The tie rod of a small steered vehicle needs an arm on each front knuckle. Left and right are mirror images, and one part should do for both: 200 a year.

Datum: the kingpin's axis. x points to the wheel, y forward. The knuckle offers a flat, level seat 20 mm wide, from y 18.5 to 74 on x 0; behind that the knuckle rises in a fillet. It has M8 threads at y 37 and 55, and 5 mm pin holes at y 25 and 67.

The tie rod's ball stud stands upright at x 27, y 96. It is 10 mm thick, has 20 mm of thread and takes a lock nut 11.4 mm high.

If this wheel jams, the steering pushes sideways on the stud with 1.7 kN. It does so at the ball's centre, 20 mm above the arm, and as the tie rod slopes down toward the wheel, it also presses down there with 0.5 kN. When it pulls, both turn round. A brake disc of 80 mm radius turns at x 30 to 33, about an axis 15 mm above the seat. The rim's inside has a radius of 121 mm. Expect mud, salt and kerb knocks.

A flat plate can be turned over, so one shape serves both sides. It is laser-cut from 8 mm 42CrMo4, bought quenched and tempered, and zinc plated. The thickness suits the stud: 8 + 11.4 = 19.4 of its 20 mm of thread.

Over the seat the arm is 24 mm wide. Bending is greatest at the outer pin, 29 mm from the stud, where 1.7 kN makes 49 Nm. The arm is 27 mm wide there, and with the 5 mm hole taken out that is about 50 MPa. The twist is worse. The ball is 24 mm above the plate's middle and 25 mm to the side of this section, so 1.7 and 0.5 kN twist the arm with 53 Nm: about 113 MPa of shear. The 0.5 kN also bends it flatwise with 14.5 Nm, for 62 MPa. Together that makes about 205 MPa, under a third of the 650 MPa or more at which this steel yields. The strong steel is there for kerb knocks, which I cannot put a number on.

The screws have clearance holes, so they only clamp. Two 5 mm holes, drilled to size, take pins that stop the arm from turning. They are 42 mm apart, and the outer one carries about 2.9 kN.

Beyond the seat the arm bends outward to the stud's 10.2 mm hole. Its edge there passes the disc by almost 4 mm.

CAD program (FreeCAD, mm):

```python
"""Steering arm: x toward the wheel, but y to the rear, so the stud's y 96 is -96 here; z from the middle of the plate."""

import FreeCAD as App
import Part
from FreeCAD import Vector

WHEELBASE = 830
CLEAR = {3: 3.4, 4: 4.5, 5: 5.5, 6: 6.6, 8: 9, 10: 11}
KINGPIN_X = 235
STEER_ARM_T = 8
ARM_SCREW_Y, ARM_PIN_Y, ARM_TOE_Y, ARM_PIN = (-37, -55), (-25, -67), -74, (5, 20)  # the pins take the steering torque
STEER_ARM_Y = -96
STEER_ARM_X = round(-STEER_ARM_Y * KINGPIN_X / WHEELBASE)  # Ackermann: both arms aim at the middle of the rear axle


def outline(points, radius):
    """A plate with a polygon for its outline, its corners rounded."""
    points = [Vector(x, y, -STEER_ARM_T / 2) for x, y in points]
    face = Part.Face(Part.makePolygon(points + points[:1]))
    plate = face.extrude(Vector(0, 0, STEER_ARM_T))
    corners = [e for e in plate.Edges if e.BoundBox.ZLength > STEER_ARM_T / 2]
    return plate.makeFillet(radius, corners)


def holes(points, diameter):
    return [Part.makeCylinder(diameter / 2, STEER_ARM_T + 2, Vector(x, y, -STEER_ARM_T / 2 - 1)) for x, y in points]


arm = outline([(-12, ARM_PIN_Y[0] + 6), (-12, ARM_TOE_Y), (STEER_ARM_X - 12, STEER_ARM_Y - 12), (STEER_ARM_X + 12, STEER_ARM_Y - 12), (STEER_ARM_X + 12, STEER_ARM_Y + 10),
               (STEER_ARM_X - 2, STEER_ARM_Y + 14), (12, ARM_PIN_Y[1] + 5), (12, ARM_PIN_Y[0] + 6)], 4)
arm = arm.cut(holes([(0, y) for y in ARM_SCREW_Y], CLEAR[8])
              + holes([(0, y) for y in ARM_PIN_Y], ARM_PIN[0])
              + holes([(STEER_ARM_X, STEER_ARM_Y)], 10.2))

result = arm
Part.show(result)
```
